Please design the part that carries a 400 W servo motor in a robot's elbow and lets its belt be tensioned. Origin on the motor's shaft, u along the belt and away from the driven pulley, v across.

The motor weighs 1.7 kg and has a 60 mm square face, a 50 mm pilot 3 mm high, and four 4.5 mm holes on a 70 mm circle at 45 degrees. Its shaft points toward two faced posts, 36 mm along u and 16 mm along v, centred at u −6, v ±45. Each has M5 threads at u −16 and u 3. The belt runs 28 mm in front of the motor's face and pulls with up to 330 N. The motor must move at least 1.5 mm either way along u. Screws are reached from the motor's side. It stays dry, behind covers. Quantity: 300 a year.

A flat plate does this job: the motor sits on one face, and the other rests on the posts. It is laser cut from 5 mm S235, with no bends, and zinc plated.

The middle has a 50.3 mm hole for the pilot and four M4 threads on the 70 mm circle. In 5 mm of steel they have seven turns, so no nuts are needed behind the plate.

Two ears reach to v ±52 over the posts. Each has two slots 5.5 mm wide that let the plate slide 2 mm either way along the belt. The slots lie 45 mm from the shaft, which keeps the M5 heads more than 10 mm clear of the motor's sides, so a key reaches them with the motor in place. Four M5 at about 6 kN each hold 3.6 kN by friction at 0.15, ten times the belt's pull. Bare heads would press on the slots' edges with about 570 MPa, more than S235 bears, and sink in. So each screw needs a washer, 10 mm wide and 1 mm thick, which brings this down to about 180 MPa.

CAD program (CadQuery, mm):

```python
"""Roll motor plate."""

import cadquery as cq

# A 200 W motor; the 400 W one has the same face, pilot and screw holes
SERVO_60_PILOT, SERVO_60_CIRCLE, SERVO_60_M = 50, 70, 4
PLATE_T, PLATE_SLOT = 5, 4
J4_PLATE = [(31, -31), (31, 31), (12, 52), (-26, 52), (-31, 31), (-31, -31), (-26, -52), (12, -52)]
J4_PLATE_HOLES = [(-16, 45), (-16, -45), (3, 45), (3, -45)]
SCREW_CLEARANCE = 5.5  # M5

result = (
    cq.Workplane("XY")
    .polyline(J4_PLATE).close()
    .extrude(PLATE_T)
    # Side corners, then end corners
    .edges("|Z and (>X or <X)").fillet(6)
    .edges("|Z and (>Y or <Y)").fillet(5)
    # Motor pilot and its tapped holes
    .faces(">Z").workplane(origin=(0, 0, PLATE_T))
    .hole(SERVO_60_PILOT + 0.3)
    .polarArray(SERVO_60_CIRCLE / 2, 45, 360, 4)
    .hole(SERVO_60_M)
    # Slots for tensioning the belt
    .pushPoints(J4_PLATE_HOLES)
    .slot2D(PLATE_SLOT + SCREW_CLEARANCE, SCREW_CLEARANCE)
    .cutThruAll()
)
```
